This round blade slits the jackets of the thickest cables in a scrap cable stripper. Two channels use it; 600 a year.

- The blade turns on a 40 mm shaft. A key 12 mm wide stands 3 mm out of the shaft and drives it.
- Flat-faced collars, 56 mm in diameter beside the blade, clamp it from both sides and limit the cut.
- The shaft's axis lies 90 mm above the feed roller's axis at its lowest and can rise by 12 mm.
- Above the roller's axis, cable tops lie at 61.9 to 67.4 mm in one channel and 61.0 to 66.4 mm in the other.
- At the lowest setting it must cut at least 4.5 mm into the smallest cable. Fully raised, it must clear the largest.
- Cutting force: up to 1500 N. The edge meets plastic, rubber and at times copper.

The two ends of the shaft's travel fix the diameter. To cut 4.5 mm into a cable whose top is at 61.0 mm, the radius must be at least 90 − 61.0 + 4.5 = 33.5 mm. To clear the one at 67.4 mm, it may be at most 102 − 67.4 = 34.6 mm. A radius of 34 mm meets both, and stands 6 mm out of the 56 mm collars.

The blade is a flat disc 2 mm thick, cut by laser from O1, then hardened and ground. O1 hardens in oil, which distorts a thin disc less than water would, and the edge must survive touching copper.

The rim is bevelled from both sides over 3 mm, about 35° in all, down to a land of 0.1 mm. The keyway is 12.2 mm wide and 3.3 mm deep. Its corners have a 0.5 mm radius, because sharp ones could crack in the quench.

The part in FreeCAD (millimetres):

```python
"""Blade 68, drawn in its place in the machine: the origin is on the floor, 660 below the feed roller's axis, and the blade's shaft lies along x, raised 1.8 from its lowest."""

import math

import FreeCAD as App
import Part
from FreeCAD import Vector

ROLLER_Z, CENTRES = 660, 90
BLADE_Z = ROLLER_Z + CENTRES  # the blade shaft at its lowest
LIFT, SETTING = 12, 1.8  # its whole travel, which frees the largest cable of each channel, and how far it is raised for the cable in the machine
SHAFT_Z = BLADE_Z + SETTING
CHANNELS = [
    (-128, 33.5, 38, 45, 68, 48, 2),
    (-82, 29, 33.5, 36, 68, 42, 1.5),
    (-41, 24.5, 29, 34, 78, 38, 1.5),
    (-5, 20, 24.5, 24, 78, 32, 1.5),
    (26, 15.5, 20, 22.5, 88, 28, 1.5),
    (52, 11.5, 15.5, 18, 90, 22, 1),
    (74, 8.5, 11.5, 12, 90, 18, 1),
    (93, 6, 8.5, 10.5, 93, 13, 1.5),
    (108, 4, 6, 6, 93, 10, 1.5),
    (123, 2.5, 4, 6, 94, 8, 1.5),
    (138, 1.5, 2.5, 3.6, 94, 6, 1.5),
]
BLADE_THICK, BLADE_BEVEL, BLADE_LAND = 2, 3, 0.1
STACK_D = 40
KEY_CORNER = 0.5
MODULE = 4
GEAR_TEETH = 20
GEAR_D = MODULE * GEAR_TEETH
IDLER_Z = BLADE_Z + LIFT / 2
IDLERS = {"lower idler": (round(math.sqrt(GEAR_D**2 - (IDLER_Z - GEAR_D - ROLLER_Z) ** 2), 1), IDLER_Z - GEAR_D), "upper idler": (GEAR_D, IDLER_Z)}
KEYS = {22: (6, 6, 3.5, 2.8), 25: (8, 7, 4, 3.3), 28: (8, 7, 4, 3.3), 40: (12, 8, 5, 3.3)}


def facing_x(at, turn=0):
    """A place whose z points along +x and whose x points along +y, turned about its z."""
    axes = App.Rotation(Vector(0, 1, 0), Vector(0, 0, 1), Vector(1, 0, 0), "ZXY")
    return App.Placement(at, axes * App.Rotation(Vector(0, 0, 1), turn))


def blade_keyway():
    """The stack key's way, with round corners for the quench."""
    width, _, _, depth = KEYS[STACK_D]
    width += 0.2
    way = Part.makeBox(STACK_D / 2 + depth, width, 2 * BLADE_THICK, Vector(0, -width / 2, -BLADE_THICK))
    corners = [e for e in way.Edges if e.BoundBox.ZLength > BLADE_THICK]
    return way.makeFillet(KEY_CORNER, corners)


def make_blade(d):
    # bevelled from both sides
    profile = Part.makePolygon([
        Vector(STACK_D / 2, 0, -BLADE_THICK / 2),
        Vector(STACK_D / 2, 0, BLADE_THICK / 2),
        Vector(d / 2 - BLADE_BEVEL, 0, BLADE_THICK / 2),
        Vector(d / 2, 0, BLADE_LAND / 2),
        Vector(d / 2, 0, -BLADE_LAND / 2),
        Vector(d / 2 - BLADE_BEVEL, 0, -BLADE_THICK / 2),
        Vector(STACK_D / 2, 0, -BLADE_THICK / 2),
    ])
    blade = Part.Face(profile).revolve(Vector(0, 0, 0), Vector(0, 0, 1), 360)
    return blade.cut(blade_keyway())


def gear_turns():
    """How far each gear of the train stands turned, so that its teeth lie in the gaps of the one before."""
    axes, turns = [(0, ROLLER_Z), *IDLERS.values(), (0, SHAFT_Z)], [0]
    for (y, z), (next_y, next_z) in zip(axes, axes[1:]):
        toward = math.degrees(math.atan2(next_z - z, next_y - y))
        turns.append((2 * toward + 180 + 180 / GEAR_TEETH - turns[-1]) % (360 / GEAR_TEETH))
    return turns


BLADE_TURN = gear_turns()[-1]
channel = CHANNELS[0]
blade_axis = facing_x(Vector(channel[0], 0, SHAFT_Z), BLADE_TURN)

result = make_blade(channel[4]).transformed(blade_axis.toMatrix())
Part.show(result)
```
